Design the shelf that holds a solar panel above a toy car's rear axle, with the supply switch under it. The datum is the shelf's underside, directly over the axle.

Two 1.5 mm uprights meet it at 20.25 mm left and right, with tenons 4 mm wide and 1.4 mm long. Steel brackets lie against the underside, screwed by M2 at 14 mm left and right.

The panel, 65 mm across the car, sits on foam tape 22 mm across and 16 mm fore and aft. It covers 17 mm ahead of the axle and 10 mm behind; stay under it. A hand presses it with 50 N.

The slide switch has M2 ear holes 19 mm apart, ears 23.5 x 5.8 mm, and a 3 mm square knob moving 2 mm each way across the car. It faces rearward and takes 5 N. Gears turn 15 mm below. 30,000 a year; our moulds allow two slides.

The switch needs an upright face and the panel a flat one, so I mould an ABS plate with a tab hanging from its rear edge. The plate is 46 x 18 x 1.5 mm. The tab is 26 mm wide and 7.5 mm deep.

The tab earns its place twice. With 50 N on the tape, the middle sees 25 x 20.25 − 25 x 5.5 = 369 N·mm. The plate alone would reach 369/6.75 = 55 MPa, too much for ABS, and the tab deepens the section there. Beyond its ends the plate sees about 27 MPa.

The knob slot is 7.8 x 3.6 mm: 7 mm of knob and travel, plus 0.4 mm at each end. Slot and ear holes run fore and aft, so one slide forms them.

The mortises are 0.1 mm larger than the tenons and flared underneath, because the shelf is lowered onto both uprights at once. The tenons stop below the top face and leave it flat.

The part in CadQuery (millimetres):

```python
"""Carrier."""

import math
import cadquery as cq

FRONT_TYRE_D = 26.5
REAR_TYRE_D = 36.5
MOTOR_D = 24
PLATE = 1.5  # wall of base, beam, uprights and carrier
DRAFT = 1
EDGE_R = 0.3
FRONT_Z = FRONT_TYRE_D / 2
REAR_Z = REAR_TYRE_D / 2
DECK_Z = REAR_Z - MOTOR_D / 2  # top of the car's base: the motor lies on it, with its shaft at axle height
BEAM_Z = DECK_Z + PLATE
M2_HOLE = 2.2
CORNER_R = 1.5
SHORT_LEG_HOLE = FRONT_Z - BEAM_Z  # from the outside of the other leg
UPRIGHT_Y = 19.5  # inner face
UPRIGHT_TOP_Z = 44
BRACKET_BOLT_Y = UPRIGHT_Y - SHORT_LEG_HOLE
TENON_W = 4
TENON_PLAY = 0.1  # in its mortise
CARRIER_L = 46
CARRIER_W = 18
TAB_L = 26  # the tab that carries the switch
TAB_H = 7.5
TAB_DRAFT = 0.5
LEAD_IN = 0.3
SWITCH_Z = 40.3
SWITCH_PITCH = 19
KNOB_SLOT = 7.8, 3.6  # in the carrier


def mortise():
    """The room for an upright's tenon: its flared mouth on z = 0, its depth toward -z."""
    width, depth = TENON_W + TENON_PLAY, PLATE + TENON_PLAY
    mouth = (
        cq.Workplane("XY", origin=(0, 0, -LEAD_IN))
        .rect(width, depth)
        .workplane(offset=LEAD_IN)
        .rect(width + LEAD_IN, depth + LEAD_IN)
        .loft()
    )
    return cq.Workplane("XY").rect(width, depth).extrude(-PLATE).union(mouth)


# Underside on z = 0. The tab at its rear edge takes the switch
seat, middle = CARRIER_W / 2 - PLATE, SWITCH_Z - UPRIGHT_TOP_Z
lean = math.tan(math.radians(TAB_DRAFT))
taper = TAB_H * math.tan(math.radians(3 * DRAFT))
tab_section = (
    cq.Workplane("XZ")
    .polyline([
        (seat + lean * middle, 0),
        (CARRIER_W / 2, 0),
        (CARRIER_W / 2, -TAB_H),
        (seat + lean * (TAB_H + middle), -TAB_H),
    ])
    .close()
    .extrude(TAB_L / 2, both=True)
)
tab = (
    cq.Workplane("YZ", origin=(CARRIER_W / 2, 0, 0))
    .polyline([(-TAB_L / 2, 0), (taper - TAB_L / 2, -TAB_H), (TAB_L / 2 - taper, -TAB_H), (TAB_L / 2, 0)])
    .close()
    .extrude(-2 * PLATE)
    .edges("|X")
    .edges("<Z")
    .fillet(CORNER_R)
    .intersect(tab_section)
)

carrier = (
    cq.Workplane("XY")
    .box(CARRIER_W, CARRIER_L, PLATE, centered=(True, True, False))
    .edges("|Z")
    .fillet(CORNER_R)
    .faces(">Z")
    .workplane()
    .pushPoints([(0, -BRACKET_BOLT_Y), (0, BRACKET_BOLT_Y)])
    .hole(M2_HOLE)
    .union(tab)
)

room = mortise().rotate((0, 0, 0), (1, 0, 0), 180)
for y in (-UPRIGHT_Y - PLATE / 2, UPRIGHT_Y + PLATE / 2):
    carrier = carrier.cut(room.translate((0, y, 0)))

switch_plane = cq.Workplane("YZ", origin=(CARRIER_W / 2, 0, middle))
knob_slot = switch_plane.rect(*KNOB_SLOT).extrude(-2 * PLATE).edges("|X").fillet(EDGE_R)
switch_holes = (
    switch_plane.pushPoints([(-SWITCH_PITCH / 2, 0), (SWITCH_PITCH / 2, 0)])
    .circle(M2_HOLE / 2)
    .extrude(-2 * PLATE)
)

result = carrier.cut(knob_slot).cut(switch_holes)
```
